- Closes the socket end of a server power supply's case and lets its cooling air in: about 5 l/s, at up to 55 °C.
- Datum: x from the left side, y back from the front face, z up from the underside. The case ends at y 185.
- Cover: inner faces at x 0.6 and 67.4, roof at z 39.4. Each wall has holes for 3 mm rivets at y 180.7, z 15.8 and 31.2.
- The left wall has a notch for a peg, y 179 to 185, z 20 to 27, which must stay free.
- Flanges of the floor stand inside both walls up to z 11.5.
- A circuit board passes out below, its top at z 5.6.
- At least 40% of the 68 × 40 mm end must be open.
- 200,000 a year.

Air needs area and the cover's walls need a tie, so this is a perforated plate with side tabs. It is stamped from 0.8 mm galvanised steel in a progressive die.

Square holes leave more area open than round ones at the same web. There are 11 × 5 of them, 4.7 mm wide at 5.6 mm pitch. The webs are 0.9 mm, just over the sheet's thickness, which the die needs. The holes open about 1,200 mm², or 44% of the end, and 5 l/s passes at about 4.2 m/s.

The plate starts at z = 8, which leaves 2.4 mm over the board. The tabs start at z = 12.1, above the floor's flanges. The right tab is one piece with two rivet holes. The left one is split in two, 0.5 mm clear of the peg's notch on each side, and each half keeps one rivet.

CAD program (FreeCAD, mm):

```python
"""Rear grille."""

import math

import FreeCAD as App
import Part
from FreeCAD import Vector

WIDTH, LENGTH, HEIGHT = 68, 185, 40
T, COVER_T, BEND_R = 0.8, 0.6, 0.8  # sheet of base, grille and latch; of the cover; inside radius
LEFT, RIGHT, ROOF = COVER_T, WIDTH - COVER_T, HEIGHT - COVER_T  # the cover's inner faces
OUTER_R = BEND_R + T
FLANGES_H = (5, 5, 11.5)  # the base's flanges inside the walls, low beside live parts
RIVET_HOLE = 3.2
GRILLE_RIVETS = ((180.7, 31.2), (180.7, 15.8))
VENT, VENT_PITCH, VENTS = 4.7, 5.6, (11, 5)
GRILLE_FOOT = 8
KEY_Z = (20, 27)


def bent_tab(x, y, way, z0, z1):
    """A tab with its right-angle bend about the upright axis at x, y; way points to its outside."""
    outer, inner = x + way * OUTER_R, x + way * BEND_R
    end = GRILLE_RIVETS[0][0] - 4.5
    c = math.sqrt(0.5)
    outer_bend = Part.Arc(
        Vector(x, y + OUTER_R, z0),
        Vector(x + way * OUTER_R * c, y + OUTER_R * c, z0),
        Vector(outer, y, z0),
    ).toShape()
    leg = Part.makePolygon(
        [Vector(outer, y, z0), Vector(outer, end, z0), Vector(inner, end, z0), Vector(inner, y, z0)]
    )
    inner_bend = Part.Arc(
        Vector(inner, y, z0),
        Vector(x + way * BEND_R * c, y + BEND_R * c, z0),
        Vector(x, y + BEND_R, z0),
    ).toShape()
    root = Part.makeLine(Vector(x, y + BEND_R, z0), Vector(x, y + OUTER_R, z0))
    profile = Part.Wire([outer_bend] + leg.Edges + [inner_bend, root])
    tab = Part.Face(profile).extrude(Vector(0, 0, z1 - z0))
    corners = [
        e for e in tab.Edges if e.BoundBox.YMax < end + 0.01 and e.BoundBox.ZLength < 0.01
    ]
    return tab.makeFillet(1.5, corners)


x0, x1, y = LEFT + OUTER_R, RIGHT - OUTER_R, LENGTH - OUTER_R
low, high = FLANGES_H[-1] + 0.6, ROOF - 2

vent = Part.makeBox(VENT, T, VENT)
vent = vent.makeFillet(0.5, [e for e in vent.Edges if e.BoundBox.YLength > T / 2])
vent_x = WIDTH / 2 - (VENTS[0] - 1) * VENT_PITCH / 2 - VENT / 2
vent_z = (GRILLE_FOOT + ROOF) / 2 - (VENTS[1] - 1) * VENT_PITCH / 2 - VENT / 2
vents = [
    vent.translated(Vector(vent_x + i * VENT_PITCH, LENGTH - T, vent_z + j * VENT_PITCH))
    for i in range(VENTS[0])
    for j in range(VENTS[1])
]
grille = Part.makeBox(x1 - x0, T, ROOF - GRILLE_FOOT, Vector(x0, LENGTH - T, GRILLE_FOOT)).cut(vents)

tabs = ((x0, -1, low, KEY_Z[0] - 0.5), (x0, -1, KEY_Z[1] + 0.5, high), (x1, 1, low, high))
for x, way, z0, z1 in tabs:
    grille = grille.fuse(bent_tab(x, y, way, z0, z1))

rivet_holes = [
    Part.makeCylinder(RIVET_HOLE / 2, WIDTH, Vector(0, rivet_y, rivet_z), Vector(1, 0, 0))
    for rivet_y, rivet_z in GRILLE_RIVETS
]
result = grille.cut(rivet_holes).removeSplitter()
Part.show(result)
```
